Design the housing that keeps a ballast weight dry on the floor of a pool ROV. The weight is a steel cylinder of 15 mm diameter. It is cut to suit each vehicle, usually 48 mm long and never more than 53.

After the weight goes in, pupils close both ends with hot melt. Each plug needs at least 10 mm of depth inside, because some of them also hold a small resistor or a lamp's legs. The hot melt laps about 7 mm over the outside as well, 1 mm thick.

The housing lies on plastic net of 17 mm pitch and is held by a cable tie. Three of them lie side by side, 21.5 mm between centres. It goes 3 m deep in fresh water. The workshop stocks PVC pipe of 20 × 2 mm and 12 × 1.5 mm, PVC rod and rubber sheet, and would rather not add to these. 600 a year.

The stocked 20 mm PVC pipe fits the job, so this is one more sawn length and no new stock. Its 16 mm bore leaves 0.5 mm all round the 15 mm weight. That is loose enough for easy assembly and close enough to keep the weight central.

The length is 74 mm. With the longest weight, 53 mm, each plug is still 10.5 mm deep. With the usual 48 mm it is 13 mm.

At 20 mm outside, three tubes at 21.5 mm centres stand 1.5 mm apart, and their hot-melt ends run together into one block. Water pressure at 3 m is 0.03 MPa, which puts only 0.03 × 10 / 2 = 0.15 MPa into the wall.

The ends are cut square and left plain, since the hot melt grips the pipe inside and out. The seal, not the tube, is what has to be tested at depth.

The model, in CadQuery:

```python
"""Ballast tube."""

import cadquery as cq

PIPE_D, PIPE_WALL = 20, 2
PIPE_BORE = PIPE_D - 2 * PIPE_WALL
BALLAST_L = 74

result = (
    cq.Workplane("XY")
    .circle(PIPE_D / 2)
    .circle(PIPE_BORE / 2)
    .extrude(BALLAST_L)
)
```
